In the swinging arm of a home exerciser, a bent upper tube of 28.575 mm outside diameter has to join a lower tube of 38.1 mm with a 35.3 mm bore, and something must fill the space between them and carry 113 N m from a 200 N pull on the grip. With zero at the arm's pivot axis and up as positive, the upper tube starts at -24 mm and is straight to +60 mm, the lower tube ends at +28 mm, and a fixed sleeve inside it begins at -31 mm. A steel pivot tube 25.4 mm across runs through the whole joint at zero, and 40,000 joints a year are welded.

The space between the two tubes is an even ring, so a length of stock tube fills it: S235, 34.925 mm outside with a 3 mm wall. It slides over the upper tube with 0.35 mm of play and into the lower one with just under 0.4 mm, close enough to line the arm up before welding.

It runs from -20 to +32 mm. The upper tube stands 4 mm out below it and the collar stands 4 mm out of the lower tube above, so each joint has a step for a fillet weld. The longer part lies above the pivot and leaves 19 mm of whole tube over the cross hole.

That hole is 25.8 mm, 0.4 mm over the pivot tube. It is drilled through all three tubes together after they are welded, because holes drilled singly would not line up. The collar itself only needs sawing.

The model, in OpenSCAD:

```openscad
// Arm collar.

$fn = 96;

// A 64th of an inch over the tube or bar that is welded into it.
function weld_hole(d) = d + 25.4 / 64;

AXLE_TUBE = [25.4, 1.6];
ARM_TUBE = [38.1, 1.4];
// welded round the upper arm at both ends; the hub passes through both and through the arm tube
COLLAR = [34.925, 3];
COLLAR_SPAN = [-20, 32];

d = COLLAR[0];
wall = COLLAR[1];
start = COLLAR_SPAN[0];
end = COLLAR_SPAN[1];

module hub_hole() {
    rotate([90, 0, 0])
        cylinder(h = ARM_TUBE[0], d = weld_hole(AXLE_TUBE[0]), center = true);
}

difference() {
    translate([0, 0, start])
        linear_extrude(height = end - start)
            difference() {
                circle(r = d / 2);
                circle(r = d / 2 - wall);
            }
    hub_hole();
}
```
